Under each motor of our spraying drone lies a speed controller that must lose its heat through the plate it sits on. Design that plate.

Datum is the motor axis, x pointing out along the arm. Below is a clamp deck, 66 mm wide, from x = -46 to 42. Above are the controller, 72 x 42 mm from x = -33 to 39, and a plastic cover whose rim measures 140 x 66 mm, from x = -88 to 52.

These pass through:
- four M4 motor screws at x = ±20, y = ±28
- two M3 controller screws at (-31, -24.5) and (34, 24.5)
- a rubber lead boot, 32.5 x 22.5 mm, pressed into a 32 x 22 mm opening with 6 mm corners, centred at x = -66
- a grommet for a 7 mm hole at (-62, 24)

The motor screws clamp the plate with 270 N of thrust and 13 N m of torque passing through. It gets wet with pesticide. 8,000 a year.

The plate has to spread heat, close the cover from below and stand in the motor's clamped stack, so it is one flat piece of aluminium. I choose 5052-H32 sheet, which resists wet chemicals well, and anodise it.

It measures 140 x 67 mm with 6 mm corners, so it shows 0.5 mm beyond the cover on each long side. That hides small errors in position. The part that overhangs the clamp deck carries the lead opening.

Thickness is 3 mm. The motor holes then keep 3.25 mm of metal to the edge, just over the thickness, so piercing doesn't bulge the rim. The lead opening keeps 6 mm to the end of the plate.

At 8,000 a year a press tool pays: the holes are pierced first, then the outline is blanked. Blanking cuts about 404 mm of edge and piercing 198 mm. The tool does both at each stroke, on neighbouring plates in the strip, so the press must give 602 x 3 x 138 MPa, which is 249 kN. A small press of 400 kN does that with room to spare.

The part in CadQuery (millimetres):

```python
"""Heat plate."""

import cadquery as cq

BOTH = (1, -1)
CLEAR = {3: 3.4, 4: 4.5, 5: 5.5, 6: 6.6}  # ISO 273
MOUNT_FROM = -88
MOUNT_TO = 52
MOUNT_HALF = 33
PLATE_T = 3
PLATE_SIZE = (MOUNT_TO - MOUNT_FROM, 2 * MOUNT_HALF + 1)
PLATE_R = 6
MOTOR_SCREWS = [(i * 20, j * 28) for i in BOTH for j in BOTH]
ESC_SCREWS = [(-31, -24.5), (34, 24.5)]
LEAD_SLOT_X = -66
LEAD_SLOT = (32, 22)
SPIN_LEAD_AT, SMALL_GROMMET_HOLE = (-62, 24), 7


def rounded_block(x, size):
    return (
        cq.Workplane("XY")
        .center(x, 0)
        .rect(*size)
        .extrude(PLATE_T)
        .edges("|Z")
        .fillet(PLATE_R)
    )


def holes(points, diameter):
    return cq.Workplane("XY").pushPoints(points).circle(diameter / 2).extrude(PLATE_T)


plate = (
    rounded_block((MOUNT_FROM + MOUNT_TO) / 2, PLATE_SIZE)
    .cut(rounded_block(LEAD_SLOT_X, LEAD_SLOT))
    .cut(holes(MOTOR_SCREWS, CLEAR[4]))
    .cut(holes(ESC_SCREWS, CLEAR[3]))
    .cut(holes([SPIN_LEAD_AT], SMALL_GROMMET_HOLE))
)

result = plate
```
